On top of a quadcopter's camera cage, a sloping seat carries a recording camera, a 38 mm cube held by a strap 15 mm wide and 1.5 mm thick. The seat closes the gap between the two cage plates.

- The plates are 2 mm thick, with 28 mm between their inner faces.
- Each has a slot open to its top edge: 10.23 mm long at the top, widening downward by 30 degrees at each end, with 2 mm of depth for this part. The seat goes in from the side.
- Its top must lie flush with the plates' edges, and the strap's pull must not lift it out.
- A cross post 5 mm across has its axis 16 mm forward of the slot's middle, measured along the slope.
- Behind the plates, a screwdriver passes upright, 16.75 mm to each side of the centre line.

The yearly need is 3,000, cut with 1.5 mm cutters.

Flush tops and a slot 2 mm deep settle the thickness: 2 mm phenolic laminate, routed flat.

A tab on each side fills the slot through the full thickness of the cage plate, making 32 mm overall. The tab is 12 mm long underneath and 10.27 mm on top, its ends bevelled 30 degrees by a V-groove cut past them. Wider below than above, it cannot lift, and 0.04 mm of excess length holds it without play. For that, the tab's two bevels and the slot's two ends are each finished to a position tolerance of 0.02 mm along the slot, which is 0.017 mm square to the bevel, with the tab's underside and the slot's floor as datums: 0.01 mm either way on four faces uses up the 0.04 mm. Round reliefs 1.8 mm across free the inside corners.

The seat is 25 mm long. Its front edge stays 3.5 mm behind the cross post, measured along the slope. At the rear it remains 28 mm wide, so the screwdriver passes outside it.

Two slots, 16 x 2.2 mm, take the strap. A 10 x 16 mm window lies between them, with 3.4 mm of sheet between it and each slot. Outside the slots, the V-grooves leave 2.1 mm at the top face.

CAD program (build123d, mm):

```python
"""Roof. The ramp for a recording camera, with its front edge on y = 0 and its underside on z = 0.
+y runs rearward; the middle of the cage plates' slots is at y = 10."""

from math import radians, tan
from build123d import *

PLATE_T = 2
TAB_LEAD = 0.5  # radius that leads a tab in
RELIEF = 1.8  # across the round in an inside corner; it leaves the fitting face whole
CROSS_POST_L = 28
WINDOW_R = 1.5
ROOF_L = 25
ROOF_TAB_L, ROOF_TAB_AT, ROOF_CORNER, ROOF_TAIL_R = 12, 10, 1, 5
DOVETAIL = 30
DOVETAIL_LAND = 0.5
GROOVE_W = 2.6
ROOF_WINDOW_W, ROOF_WINDOW_L, STRAP_X, STRAP_W = 10, 16, 9.5, 2.2
CAGE_IN = CROSS_POST_L / 2
CAGE_OUT = CAGE_IN + PLATE_T
BEVEL_W = (PLATE_T - DOVETAIL_LAND) * tan(radians(DOVETAIL))


def corners(shape, *places):
    """The vertices of a sketch at these places."""
    return [shape.vertices().sort_by_distance(Vector(place))[0] for place in places]


def both_sides(*places):
    return [Vector(side * Vector(place).X, Vector(place).Y) for place in places for side in (1, -1)]


with BuildPart() as roof:
    with BuildSketch() as outline:
        Rectangle(2 * CAGE_IN, ROOF_L, align=(Align.CENTER, Align.MIN))
        fillet(corners(outline, *both_sides((CAGE_IN, 0))), ROOF_CORNER)
        fillet(corners(outline, *both_sides((CAGE_IN, ROOF_L))), ROOF_TAIL_R)
        with Locations((0, ROOF_TAB_AT)):
            RectangleRounded(2 * CAGE_OUT, ROOF_TAB_L, TAB_LEAD)
    extrude(amount=PLATE_T)
    with BuildSketch():
        with Locations((0, ROOF_L / 2)):
            RectangleRounded(ROOF_WINDOW_W, ROOF_WINDOW_L, WINDOW_R)
            with GridLocations(2 * STRAP_X, 0, 2, 1):
                SlotOverall(ROOF_WINDOW_L, STRAP_W, rotation=90)
    extrude(amount=PLATE_T, mode=Mode.SUBTRACT)
    with Locations((0, ROOF_TAB_AT)), GridLocations(2 * CAGE_IN, ROOF_TAB_L + RELIEF, 2, 2):
        Hole(RELIEF / 2)
    # A V-groove past each end of a tab leaves its bevel
    with BuildSketch(Plane.XY.offset(PLATE_T)):
        with Locations((0, ROOF_TAB_AT)), GridLocations(CAGE_IN + CAGE_OUT, ROOF_TAB_L + GROOVE_W - 2 * BEVEL_W, 2, 2):
            SlotCenterToCenter(PLATE_T, GROOVE_W)
    extrude(amount=-PLATE_T, taper=DOVETAIL, mode=Mode.SUBTRACT)

result = roof.part
```
